Both mouths of a reflow oven's tunnel stay open while boards pass. We want a hanging barrier in each that holds back hot air and flux fume.

Heights are from the hood's lower edge, widths from the tunnel's middle. The belt's surface is at -29 mm. Boards are up to 250 wide and 1.6 thick, with parts up to 20 high. They should pass untouched, but a part that stands too tall must get through without being knocked over.

The barrier is clamped between a steel flange on the tunnel side and a 4 mm pad on the outside. Both end at +36. Three M3 screws pass through at +30, at 0 and ±100. The pad's opening is 270 wide and reaches up to +24. The tunnel is 326 wide inside. With the hood shut, the deck beside the tunnel is at -3.

The air reaches 300 °C, eight hours a day. 800 a year.

The barrier must yield to a touch and survive 300 °C, so it is coated glass cloth, 0.5 mm thick and rated for 550 °C. Rubber would not last there, and a steel flap would push parts over.

It is 324 wide, which fills the 326 mm tunnel with 1 mm free at each side. The lower edge hangs at -2, which is 27 mm above the belt. The tallest board needs 21.6, so it passes with 5 mm to spare, and the cloth stays 1 mm above the deck's level.

Eleven slits divide it into twelve strips at a pitch of 27 mm. A part that is too tall lifts only the strips it meets, and the others keep the mouth covered. The slits are 1.5 wide and end at +20, 4 mm below the top of the pad's opening, so at the exit the strips in the opening can bend outward.

Above them an uncut band runs up to +36, the full height of the clamp. It has three 3.4 mm holes for the screws. The outline, slits and holes are laser-cut in one go.

The part in OpenSCAD (millimetres):

```openscad
// Curtain.

$fn = 96;

MOUTH_H = 24;
CURTAIN_W = 324;
CURTAIN_T = 0.5;
CURTAIN_DROP = 2;  // below the hood's lower edge; leaves 27 clear over the belt
CURTAIN_FINGERS = 12;
CLAMP_H = 12;
CLAMP_YS = [-100, 0, 100];
CLAMP_Z = MOUTH_H + CLAMP_H / 2;
CURTAIN_TOP = MOUTH_H + CLAMP_H;
CLEAR_M3 = 3.4;  // clearance hole for the M3 clamp screws
SLOT_W = 1.5;

finger = CURTAIN_W / CURTAIN_FINGERS;


// Upright slot with round ends, centred on the origin.
module slot(length, width) {
    hull()
        for (s = [-1, 1])
            translate([0, s * (length - width) / 2])
                circle(d = width);
}


module curtain_profile() {
    difference() {
        translate([-CURTAIN_W / 2, -CURTAIN_DROP])
            square([CURTAIN_W, CURTAIN_TOP + CURTAIN_DROP]);

        // slits between the fingers, open at the bottom edge
        for (k = [1 : CURTAIN_FINGERS - 1])
            translate([k * finger - CURTAIN_W / 2, -CURTAIN_DROP])
                slot(2 * (CURTAIN_DROP + MOUTH_H - 4), SLOT_W);

        // clamp screws
        for (y = CLAMP_YS)
            translate([y, CLAMP_Z])
                circle(d = CLEAR_M3);
    }
}


module curtain() {
    translate([-CURTAIN_T, 0, 0])
        rotate([90, 0, 90])
            linear_extrude(height = CURTAIN_T)
                curtain_profile();
}


curtain();
```
